The middle of a pump diaphragm, 2 mm of rubber with a 31.6 mm bore, is to be clamped to its connecting rod by a part that also fills as much of the gas chamber as it can, because gas left there spoils the vacuum. Heights count from the floor of the rod's recess, which is 32 mm wide and 1 mm deep with an M5 countersunk screw (90° head, 11.2 mm) on its axis: at the top of the stroke the chamber roof stands at 5.55 mm out to 12 mm radius, then falls to 4.4 mm at 23.8 mm radius, where the side wall begins. The rod rocks as it moves, the chain of sizes scatters by 0.2 mm, and the rubber must be squeezed by 15% however hard a technician turns the screw; the gas is air with water and ethanol vapour at up to 2 bar, and 6,000 pieces are wanted yearly.

Squeeze must not depend on the screw, so metal has to stop it. A 31.9 mm spigot reaches 2.7 mm below the clamping face and seats in the 1 mm recess. That leaves 1.7 mm for 2 mm of rubber, which is 15%.

The whole part is 5.2 mm high and clears the roof by 5.55 − 5.2 = 0.35 mm, more than the 0.2 mm scatter. Beyond 12 mm radius the top slopes down with the roof, slightly more steeply, because rocking lifts the edge most. The plate is 47 mm across, so it fills the chamber nearly to its side wall.

The screw head sinks flush, as anything proud would use up the gap. Its countersink is 2.85 mm deep, more than the 2.5 mm above the rubber, and the spigot gives the metal for it.

The diaphragm rolls on the lower edge, which is rounded to 8 mm. Every surface is round about one axis, so it is turned from aluminium bar, which suits this gas.

The part in build123d (millimetres):

```python
"""Retainer plate. z = 0 is the face that clamps the rubber, 2.7 mm above the floor of the rod's recess."""

from build123d import *

DIAPHRAGM_T = 2
SQUEEZE = 0.3
DIAPHRAGM_GAP = DIAPHRAGM_T - SQUEEZE
SPIGOT_D = 32
SPIGOT_DEPTH = 1
RETAINER_R, RETAINER_T, RETAINER_FLAT_R, SINK_D = 23.5, 2.5, 12, 11.2
RETAINER_RIM = [(21.5, 0, 8), (RETAINER_R, 0.6, 0.3), (RETAINER_R, 1.2, 0.3)]


def rounded(*points):
    """A face in the xz plane; a third number rounds that corner."""
    face = Face(Wire.make_polygon([(x, 0, z) for x, z, *_ in points]))
    for x, z, radius in (point for point in points if len(point) == 3):
        face = face.fillet_2d(radius, face.vertices().sort_by_distance((x, 0, z))[:1])
    return face


def turned(*points, mode=Mode.ADD):
    """Revolves an outline of (radius, z) about z, at the current locations."""
    return add(Solid.revolve(rounded(*points), 360, Axis.Z), mode=mode)


spigot, foot = SPIGOT_D / 2 - 0.05, -DIAPHRAGM_GAP - SPIGOT_DEPTH
with BuildPart() as plate:
    turned((0, foot), (spigot - 0.3, foot), (spigot, foot + 0.3), (spigot, 0), *RETAINER_RIM, (RETAINER_FLAT_R, RETAINER_T), (0, RETAINER_T))
    with Locations((0, 0, RETAINER_T)):
        CounterSinkHole(5.5 / 2, SINK_D / 2, counter_sink_angle=90)

result = plate.part
```
